The palm strap of a hand splint is webbing 30 mm wide with loop pile on both faces. It goes round the hand, and its free end lies flat on the layer beneath, along a straight run of 50 mm under the palm. We need the piece, sewn to that end, that holds it there. It carries up to 17 N along the strap for hours, must open and close with one hand every day, and gets sweaty and washed. 2,000 a year.

The layer beneath already has loop pile, so a strip of hook tape holds anywhere on it and needs no buckle in the palm. The strip is as wide as the strap, 30 mm, so neither edge lifts.

It is 35 mm long and sewn 10 mm back from the strap's end, which keeps all of it on the 50 mm straight run. On the bend at the side of the hand, stiff tape would start to peel. The grip area is 30 × 35 = 1,050 mm², and 17 N along it makes 17/1,050 = 0.016 N/mm², which is low. The pull acts in shear, the direction in which hook tape is strong, while lifting the end peels it open easily. The last 10 mm of webbing has no hooks, so a finger can get under it. A 45 mm tab, with hooks right to the strap's end, would leave no free webbing at all.

The tape is 1 mm thick and adds little under the palm. A plain rectangle is cut from the roll with a steel-rule die, without waste between pieces.

CAD program (FreeCAD, mm):

```python
"""Hand hook tab."""

import FreeCAD as App
import Part
from FreeCAD import Vector

WEBBING = 1.5
HOOK_TAB = 1
LAP = WEBBING + HOOK_TAB
HAND_STRAP_WIDTH = 30
PALM_Z = -26
PALM_END = 24
PALM_TAB = 35
PALM_PULL = 10  # the strap's free end, for a finger to get under

end = PALM_END - PALM_PULL
thickness = HOOK_TAB
width = HAND_STRAP_WIDTH

result = Part.makeBox(
    width, PALM_TAB, thickness,
    Vector(-width / 2, end - PALM_TAB, PALM_Z - LAP / 2 - thickness / 2),
)
Part.show(result)
```
